- Water tube, 4 bar, from a stub to a copper cover on an evaporator's head, all in ultra-high vacuum.
- Datum: 10.5 mm below the cover's underside, under the centre of its mouth; x along the head, y to its rear, z up.
- Stub: 6.35 mm stainless tube, 0.9 wall, along x; it ends at (190.5, 33, -52) in a 45° mitre for a tube that leaves downward.
- Cover: socket 6.4 wide and 6.5 deep, opening downward at (-24, 41, 10.5).
- In the way: the head's rear, with screw heads to y = 35.2; a bracket at x ±12, out to y = 55, z -60 to -42.
- A second circuit's fitting, 17 mm across, lies at y = 57, z = -63, x 165 to 196. Its tube goes on to y = 87 and returns there, at the same height, to x = 24.
- Bakes at 230 °C; 40 a year.

The tube continues the stub's 6.35 x 0.9 section in the same kind of stainless, 304L, so the mitre can be welded edge to edge. The other end is brazed into the copper, 4 mm deep.

The main obstacle is the second circuit's fitting. The tube first drops 30 mm, to z = -82, and passes below it with over 7 mm to spare. It turns rearward to y = 87, runs along x to x = -24, under the other tube as far as x = 24, with 12.7 mm between them, and then climbs in one slant to a point below the socket. The slant stays at x = -24, nearly 9 mm clear of the bracket, and the last rise passes the screw heads by 2.6.

The four bends share a 12.7 mm radius, twice the diameter. Each has a straight on both sides for the bender's grip, and the upper end is straight for the socket.

The model, in FreeCAD:

```python
"""Lower jumper."""

import math

import FreeCAD as App
import Part
from FreeCAD import Vector

HEAD_X = 506.5  # the centre of the cover's mouth; x counts here from the evaporator's end plate
TUBE_D = 6.35
TUBE_WALL = 0.9
TUBE_R = 12.7
HEAD_LO, SHIM = -42, 0.5  # the head's underside, and the shim under it, picked from 0.3 to 1.2 at assembly
BEAM_T = 8
BEAM_TOP = HEAD_LO - SHIM
BEAM_LO = BEAM_TOP - BEAM_T
COVER_LO = 10.5
COOLING_Y = 41
JUMPER_X = 24
JUMPER_IN = 4
LINE_D = 3.175
LINE_YS, LINE_Z = (33, 49), BEAM_LO - LINE_D / 2
UNIONS = [(659, LINE_YS[0], LINE_Z), (672, 57, -63)]  # 26 apart, for spanners
UNION_L = 30
UNION_LARGE = 13
STUB_L = 21
MITRE = UNION_L - UNION_LARGE + STUB_L
JUMPER_Y, JUMPER_DROP, JUMPER_KNEE = 87, 30, -12  # run behind the head
MITRES = [(x + MITRE, y, z) for x, y, z in UNIONS]


def jumper_path(side, corner, *first):
    """From a mitre, round behind the head and up into the cover; the mitre is the origin."""
    x, z = HEAD_X + side * JUMPER_X, (corner, *first)[-1][2]
    points = [corner, *first, (corner[0], JUMPER_Y, z), (x, JUMPER_Y, z), (x, COOLING_Y, JUMPER_KNEE), (x, COOLING_Y, COVER_LO + JUMPER_IN)]
    path = [Vector(*p) - Vector(*corner) for p in points]
    return [Vector(path[1]).normalize() * -TUBE_D] + path[1:]


def fillet_polyline(points, radius):
    """A wire through the points, with an arc at each inner corner."""
    edges = []
    start = points[0]
    for before, corner, after in zip(points, points[1:], points[2:]):
        u = (before - corner).normalize()
        v = (after - corner).normalize()
        half = u.getAngle(v) / 2
        trim = radius / math.tan(half)
        middle = corner + (u + v).normalize() * (radius / math.sin(half) - radius)
        arc_start, arc_end = corner + u * trim, corner + v * trim
        edges.append(Part.LineSegment(start, arc_start).toShape())
        edges.append(Part.Arc(arc_start, middle, arc_end).toShape())
        start = arc_end
    edges.append(Part.LineSegment(start, points[-1]).toShape())
    return Part.Wire(edges)


LOWER_PATH = jumper_path(-1, MITRES[0], (*MITRES[0][:2], LINE_Z - JUMPER_DROP))
path = LOWER_PATH
d = TUBE_D
wall = TUBE_WALL
radius = TUBE_R
mitre = Vector(-1, 0, 1)

centre = fillet_polyline(path, radius)


def rod(r):
    """A solid round rod along the centre line."""
    profile = Part.Wire([Part.Circle(path[0], path[1] - path[0], r).toShape()])
    return centre.makePipeShell([profile], True, False)


part = rod(d / 2).cut(rod(d / 2 - wall))
part = part.cut(Part.makeCylinder(1.5 * d, 1.5 * d, Vector(0, 0, 0), mitre))

result = part
Part.show(result)
```
